- Job: stiffen the upturned front lip of a winch's base plate, which carries the rope guide.
- Datum: the corner where the lip's back face would meet the plate's top face.
- Lip: 3 mm steel, about 19 mm high or more at this place. The bend has a 3 mm inside radius.
- Plate: 3 mm steel, flat for just over 39 mm behind the lip, then it rises into a rib.
- A drum flange of 51 mm radius turns directly above, its axis 67 mm behind the lip and 58 mm above the plate.
- Load: the guide is pushed up or down with 2.3 kN, 18 mm in front of the lip; two of these braces share it with two taller ones.
- Outdoors, with mud and salt.
- Two per winch, 40,000 a year.

A flat plate on edge is the plainest brace for this corner. I stamp it from 4 mm S355, the same steel as the base, so that it welds to it without trouble, and it is painted with the base.

It uses all the flat there is, 39 mm, and stands 19 mm high against the lip. It can't keep that height to the back: at 39 mm it would reach 3 mm into the drum flange's circle. So the top runs level for half the length and then slopes down to 10 mm, which leaves more than 4 mm to the flange.

The inner corner is cut off by 4 mm on both sides, so the plate seats on the two flats and not on the bend. The other corners are rounded to 2 mm.

The model, in CadQuery:

```python
"""Gusset."""

import cadquery as cq

BEND_R = 3
GUSSET_T = 4
GUSSET_L = 39
GUSSET_H = (19, 10)


def brace_outline(*corners):
    """x runs back from the lip and y up from the base; the corner between them clears the bend."""
    start = (0, BEND_R + 1)
    return cq.Sketch().polygon([start, (BEND_R + 1, 0), *corners, start]).vertices().fillet(2)


def gusset_outline():
    return brace_outline((GUSSET_L, 0), (GUSSET_L, GUSSET_H[1]), (GUSSET_L / 2, GUSSET_H[0]), (0, GUSSET_H[0]))


gusset = cq.Workplane("XY").placeSketch(gusset_outline()).extrude(GUSSET_T)

result = gusset
```
